First gear of a toy robot's drive: it takes the motion from the motor's worm and hands it to the next gear. Two per robot, 120,000 a year.

It spins on a fixed 2 mm steel pin. Measure u along the pin from the worm's axis, which crosses at right angles, 8.5 mm from the pin's.

- Worm: acetal, module 0.5, single start, right hand, pitch diameter 5. Required ratio 24:1.
- Next gear: acetal, module 0.5, 30 teeth with a profile shift of -0.3, centre distance 10.5 mm, face from u = 3.2 to 6.2. Required ratio 2.5:1.
- Case: a boss at u = -2.0 and a collar 3.4 mm across at u = 6.8 limit the end play.

Speed is 250 rpm. The worst torque is 0.021 N m, when a child forces the wheel. The case is closed and greased once, for life.

Both mating gears are acetal, so this one is nylon; unlike plastics wear each other less. Wheel and pinion are moulded in one piece, which leaves no joint to slip.

The ratios give 24 and 12 teeth. Twelve teeth at a 20 degree pressure angle would be undercut, so the pinion is shifted by +0.3. That matches the next gear's -0.3 and keeps the centre distance at 10.5 mm. At 0.021 N m its teeth carry 7 N: 7 / (3 x 0.5 x 0.3) = 16 MPa, which is low for nylon.

The 24 teeth are straight, so the part leaves a simple mould without turning. The price is that the worm touches only a small part of each tooth; at 3.5 N I accept that.

The wheel is 3.6 mm wide. A ring-shaped recess, 1.6 mm deep, thins its middle so that it shrinks evenly. The bore is 2.15 mm with a lead-in at both ends, and the part has 0.2 mm of play at each end.

The model, in FreeCAD:

```python
"""Worm wheel."""

import math
import FreeCAD as App
import Part
from FreeCAD import Vector

RUNNING = 0.2
MODULE = 0.5
WORM_WHEEL_TEETH = 24
PINION_TEETH = 12
SHIFT = 0.3
BACKLASH = 0.06
PIN_D = 2
FIRST_SPAN = (-1.8, 1.8, 6.6)


def polygon(points):
    return Part.Face(Part.makePolygon(points + points[:1]))


def along_z(face, z0, z1):
    return face.translated(Vector(0, 0, z0)).extrude(Vector(0, 0, z1 - z0))


def spun(profile):
    """A profile of (radius, height), turned about the z axis."""
    return polygon([Vector(r, 0, z) for r, z in profile]).revolve(Vector(0, 0, 0), Vector(0, 0, 1), 360)


def gear_face(teeth, shift):
    """Involute teeth of 20 degrees; one tooth points along +x."""
    pitch, pressure = MODULE * teeth / 2, math.radians(20)
    base, root, tip = pitch * math.cos(pressure), pitch + MODULE * (shift - 1.25), pitch + MODULE * (shift + 1)

    def half_angle(r):
        a = math.acos(min(base / r, 1))
        return (MODULE * (math.pi / 2 + 2 * shift * math.tan(pressure)) - BACKLASH) / 2 / pitch + math.tan(pressure) - pressure - math.tan(a) + a

    def flank(j, s):
        angles = [2 * math.pi * j / teeth + s * half_angle(r) for r in radii]
        return [Vector(r * math.cos(a), r * math.sin(a), 0) for r, a in zip(radii, angles)]

    radii, edges = (root, (max(base, root) + tip) / 2 - 0.1, tip), []
    for k in range(teeth):
        up, down, after = flank(k, -1), flank(k, 1), flank((k + 1) % teeth, -1)
        edges += [
            Part.Arc(up[0], up[1], up[2]).toShape(),
            Part.LineSegment(up[2], down[2]).toShape(),
            Part.Arc(down[2], down[1], down[0]).toShape(),
            Part.LineSegment(down[0], after[0]).toShape(),
        ]
    return Part.Face(Part.Wire(edges))


def bore(d, z0, z1, draft=0.0):
    """A through bore with a lead-in at each end; it is d across at z1."""
    wide = d / 2 + (z1 - z0) * math.tan(math.radians(draft))
    return spun([(0, z0), (wide + 0.3, z0), (wide, z0 + 0.3), (d / 2, z1 - 0.3), (d / 2 + 0.3, z1), (0, z1)])


low, middle, high = FIRST_SPAN
part = along_z(gear_face(WORM_WHEEL_TEETH, 0), low, middle)
part = part.fuse(along_z(gear_face(PINION_TEETH, SHIFT), middle, high)).removeSplitter()
part = part.cut(spun([(2.2, low), (4.2, low), (4.1, low + 1.6), (2.3, low + 1.6)]))
part = part.cut(bore(PIN_D + RUNNING * 0.75, low, high))

result = part
Part.show(result)
```
